We need a holder for a valve terminal beside a vertical pole above a saw station.

The pole is a steel tube, 34 mm across with 3 mm wall. Measured from the pole's surface, the terminal's middle lies 90 mm out, level with the holder's middle. Its mounting foot is 134 mm long, 48 mm high and 3 mm thick, with two 5.5 mm holes 116 mm apart on the horizontal centre line. It comes with M5 x 12 screws, and there is no reach behind for nuts.

The terminal weighs 0.55 kg. Hoses leave it above and below, the farthest from the pole 36 mm beyond the terminal's middle, and someone will pull on them: allow 100 N in any direction. Three a year.

A flat strip on edge is enough: 170 mm long, 48 mm high and 6 mm thick, with its short end welded to the pole on the tube's centre line. It needs no fold and no clamp.

The pull of 100 N on the farthest hose, 90 + 36 = 126 mm from the pole, makes 12.6 N m. Sideways, the weak direction, the strip's modulus is 48 x 6² / 6 = 288 mm³, so the stress is 44 MPa. Downward it is about 5.5 MPa.

The two holes lie 32 and 148 mm from the pole and are tapped M5, as nuts can't be reached. Six millimetres gives the thread more than one diameter. The height matches the terminal's foot, and the strip runs 13 mm past it. Laser-cut S235, welded and painted with the pole.

CAD program (CadQuery, mm):

```python
"""Valve bracket, drawn lying flat: x runs out from the pole's surface, y is up, and z is the strip's thickness."""

import cadquery as cq

THIN = 6
VALVE_BANK_Y = 90
BOX_BOLTS = (-58, 58)

result = (
    cq.Workplane("XY")
    .box(170, 48, THIN, centered=(False, True, False))
    .faces(">Z")
    .workplane(origin=(0, 0, THIN))
    .pushPoints([(VALVE_BANK_Y + y, 0) for y in BOX_BOLTS])
    .hole(5)
)
```
